Requirements for the hour hand of a traditional-looking mantel clock, 20,000 a year:

- It sits on a 3.5 tube with a 3.8 shoulder, 1.18 below the tube's tip.
- The alarm hand's upper face is 1.6 below that tip; the minute hand's collar turns 0.42 above it. Keep at least 0.4 from both.
- The tick track starts at radius 19.7, and the hand should point to it without covering it.
- It must be told from the minute hand at a glance, against a white dial.
- The tube drives it once round in twelve hours, and it must stay where it was pressed on.

The clock stands indoors and the hands are behind a lens.

At a glance means by outline, so the hand is short and carries a broad spade: 5.2 across, centred 12.8 out, with a drop-shaped eye. It ends at 19.5, just short of the ticks, in a 0.6 point, and is painted black against the white.

I stamp it from 0.38 aluminium 5052. The metal beside the eye is about 1.6 wide, far more than the sheet's thickness, so it pierces cleanly.

The face lies flush with the tube's tip, which keeps the 0.42 to the minute hand. A collar 0.8 high reaches down to the shoulder, so the hand sits square, and it stays 0.42 above the alarm hand. Its bore is 3.44, 0.06 tight on the tube. The hub is 7.2 across.

The part in OpenSCAD (millimetres):

```openscad
// Hour hand.

$fn = 96;

HOUR_TUBE = 3.5;
HAND_T = 0.38;
HAND_GRIP = 0.06;
HOUR_COLLAR = 0.8;
STEM_W = 1.1;
POINT_W = 0.6;
HOUR_HUB = 7.2;
HOUR_L = 19.5;
SPADE_Y = 12.8;
SPADE_D = 5.2;
SPADE_L = 4.5;
SPADE_EYE = 2;
SPADE_EYE_L = 2.3;

eps = 0.01;

function arc(c, r, from, to, n) =
    [for (i = [0 : n]) let (a = from + (to - from) * i / n)
        c + r * [cos(a), sin(a)]];

module half_spade() {
    neck = [POINT_W / 2, SPADE_Y + SPADE_L];
    reach = SPADE_D / 2 * sqrt(0.5);
    shoulder = [reach, SPADE_Y + reach];

    // hollow flank, tangent to the round of the spade at the shoulder
    normal = [sqrt(0.5), sqrt(0.5)];
    chord = neck - shoulder;
    flank_r = (chord * chord) / (2 * chord * normal);
    flank_c = shoulder + flank_r * normal;
    neck_angle = 180 + atan2(flank_c[1] - neck[1], flank_c[0] - neck[0]);

    polygon(concat(
        arc([0, SPADE_Y], SPADE_D / 2, -90, 45, 48),
        [for (i = [1 : 24])
            let (a = 225 + (neck_angle - 225) * i / 24)
            flank_c + flank_r * [cos(a), sin(a)]],
        [[POINT_W / 2, HOUR_L], [0, HOUR_L]]
    ));
}

module stem() {
    translate([-STEM_W / 2, 0])
        square([STEM_W, SPADE_Y]);
}

// the drop-shaped eye
module eye() {
    r = SPADE_EYE / 2;
    tip_r = 0.2;
    translate([0, SPADE_Y + 0.2])
        hull() {
            circle(r);
            translate([0, SPADE_EYE_L * (1 - tip_r / r)])
                circle(tip_r);
        }
}

module hour_blade() {
    translate([0, 0, -HAND_T])
        linear_extrude(HAND_T)
            difference() {
                union() {
                    circle(HOUR_HUB / 2);
                    stem();
                    half_spade();
                    mirror([1, 0]) half_spade();
                }
                eye();
            }
}

tube = HOUR_TUBE;
collar = HOUR_COLLAR;

bore = tube - HAND_GRIP;

module hand() {
    difference() {
        union() {
            hour_blade();
            translate([0, 0, -(HAND_T + collar)])
                cylinder(d = bore + HAND_T, h = HAND_T + collar);
        }
        translate([0, 0, -(HAND_T + collar) - eps])
            cylinder(d = bore, h = HAND_T + collar + 2 * eps);
    }
}

hand();
```
